Two of these, face to face, hold the twelve free rollers of a mecanum wheel. Only wheels of one hand use them: 4,000 a year.

The origin is the wheel's middle, on its axis, with z pointing from this plate into the wheel. A roller at +X has its axis through (42.85, 0, 0) mm along (0, 1, 1); the others follow every 30 degrees. Each turns on a fixed tube whose end must be held square, 17.2 mm from the roller's middle, by an M3 screw along its axis. Rollers are 12.9 mm thick at the ends.

The hub has a flat rim at z = -16.75, out to 57.4 mm diameter, and six pegs of 7.8 mm on a 47.6 mm circle, the first at +X, which drive the plate. Inside them it needs the middle free. Nothing may pass z = -19.4.

In a bump one roller takes 129 N, shared by its two ends, and a sideways knock can push as hard along its axis. Indoor use, with scrapes.

Twelve faces at 45 degrees on one flat ring is work for a press tool: 48,000 bends a year are too many to make singly. I use 2.3 mm DC01, which bends well, with zinc plating. On the hub's rim it ends at z = -19.05.

Each tab folds 45 degrees and meets its roller's tube squarely, with a 3.2 mm hole for the screw. It is 11.2 mm wide at the root and narrows to a 5 mm radius around the hole, so on the floor side it stays inside the roller's end. A relief 2.6 mm wide beside each bend keeps it from tearing into the ring.

The hole's axis passes 7.7 mm from the foot of the bend. A knock of 65 N along the roller gives 503 N mm there, and 51 MPa. Across the tab's width the same load gives only 10 MPa.

The middle is a 50.8 mm opening with six 7.9 mm notches for the pegs, which leaves a ring resting on the hub's rim.

CAD program (build123d, mm):

```python
"""Right wheel plate."""

from math import asin, cos, degrees, radians, sin, sqrt, tan
from build123d import *

INCH = 25.4
WHEEL_D = 4 * INCH
WHEEL_W = 1.5 * INCH
ROLLERS, ROLLER_ANGLE = 12, 45
ROLLER_D = 15.9
ROLLER_R = (WHEEL_D - ROLLER_D) / 2
ROLLER_TUBE_L = 34.4
PLATE_T, PLATE_BEND_R, PLATE_OPENING = 2.3, 1.5, 2 * INCH
TAB_R, TAB_HOLE, TAB_LOW, TAB_HIGH = 5.0, 3.2, 34.0, 45.2
TAB_FACE = ROLLER_TUBE_L / 2 + PLATE_T  # from the roller's middle
TOOTH_SHOULDER, TOOTH_SHOULDER_R = (41.0, -1.0), 5.0  # radial, tangential
TOOTH_FOOT, TOOTH_FOOT_R = (33.6, -3.8), 4.0
RELIEF_W, RELIEF_BACK = 2.6, 2.0
HUB_BOSSES, HUB_CIRCLE = 6, 1.875 * INCH
PEG_NOTCH = 7.9


def polar(r, angle):
    return r * cos(radians(angle)), r * sin(radians(angle))


def turned(point, angle):
    return tuple(Vector(*point).rotate(Axis.Z, angle))[:2]


def rounded_polygon(corners, plane=Plane.XY):
    """Corners are (x, y, radius)."""
    with BuildSketch(plane) as outline:
        with BuildLine():
            Polyline(*(corner[:2] for corner in corners), close=True)
        make_face()
        for radius in {corner[2] for corner in corners} - {0}:
            spots = [Vector(x, y) for x, y, r in corners if r == radius]
            fillet([v for v in outline.vertices() if any((Vector(v) - spot).length < 0.01 for spot in spots)], radius)
    return outline.sketch


BEND_SETBACK = (PLATE_BEND_R + PLATE_T) * tan(radians(ROLLER_ANGLE / 2))
BEND_CORNER = TAB_FACE * sqrt(2) - WHEEL_W / 2  # where the outer faces of plate and tab meet
BEND_START = BEND_CORNER - BEND_SETBACK
TAB_REACH = TAB_FACE - BEND_CORNER * sqrt(2) - BEND_SETBACK  # from the bend's end to the hole


def tab_corners(start):
    """A tab's outline, radial and along it, as corners with their radii; its straight part begins at start."""
    centre, corners = Vector(ROLLER_R, start + TAB_REACH), []
    roots = Vector(TAB_LOW, start), Vector(TAB_HIGH, start)
    ways = [(centre - p).normalized().rotate(Axis.Z, side * degrees(asin(TAB_R / (centre - p).length))) for p, side in zip(roots, (1, -1))]
    ahead = (ways[0] + ways[1]).normalized()
    for root, way in zip(roots, ways):
        corner = root + way * (((centre - root).dot(ahead) + TAB_R) / way.dot(ahead))
        corners.append((corner.X, corner.Y, TAB_R - 0.1))
    return [(TAB_LOW, start, 0), *corners, (TAB_HIGH, start, 0)]


def tooth_corners():
    """From one tab's upper root, down its back and through the relief to the lower root of the tab behind it."""
    back = BEND_START - RELIEF_BACK
    relief = [(TAB_LOW - RELIEF_W, back, RELIEF_W / 2 - 0.1), (TAB_LOW, back, RELIEF_W / 2 - 0.1), (TAB_LOW, BEND_START, 0)]
    return [(TAB_HIGH, BEND_START, 0), (*TOOTH_SHOULDER, TOOTH_SHOULDER_R), (*TOOTH_FOOT, TOOTH_FOOT_R),
            *((*turned(corner[:2], -360 / ROLLERS), corner[2]) for corner in relief)]


def plate_opening():
    with BuildSketch() as opening:
        Circle(PLATE_OPENING / 2)
        with PolarLocations(HUB_CIRCLE / 2, HUB_BOSSES):
            Circle(PEG_NOTCH / 2)
    return opening.sketch


def make_left_plate():
    """z = 0 is the outer face; twelve tabs fold up, each square to its roller."""
    bend_axis = Axis((0, BEND_START, PLATE_T + PLATE_BEND_R), (1, 0, 0))
    tab_root = Vector(0, BEND_CORNER, 0) + Vector(0, *polar(BEND_SETBACK, ROLLER_ANGLE))
    tab_plane = Plane(tab_root, x_dir=(1, 0, 0), z_dir=(0, *polar(1, 90 + ROLLER_ANGLE)))
    with BuildPart() as tab:
        with BuildSketch(Plane.XZ.offset(-BEND_START)):
            with Locations((TAB_LOW, 0)):
                Rectangle(TAB_HIGH - TAB_LOW, PLATE_T, align=Align.MIN)
        revolve(axis=bend_axis, revolution_arc=ROLLER_ANGLE)
        extrude(rounded_polygon(tab_corners(0), tab_plane), PLATE_T, dir=tab_plane.z_dir)
        with Locations(tab_plane):
            with Locations((ROLLER_R, TAB_REACH)):
                Hole(TAB_HOLE / 2, 2 * PLATE_T)
    teeth = [(*turned(corner[:2], -360 * k / ROLLERS), corner[2]) for k in range(ROLLERS) for corner in tooth_corners()]
    with BuildPart() as plate:
        extrude(rounded_polygon(teeth), PLATE_T, dir=(0, 0, 1))
        extrude(plate_opening(), PLATE_T, mode=Mode.SUBTRACT)
        with PolarLocations(0, ROLLERS):
            add(tab.part)
    return plate.part


left = make_left_plate()
with BuildPart() as plate:
    mirror(left, Plane.XZ)

result = plate.part
```
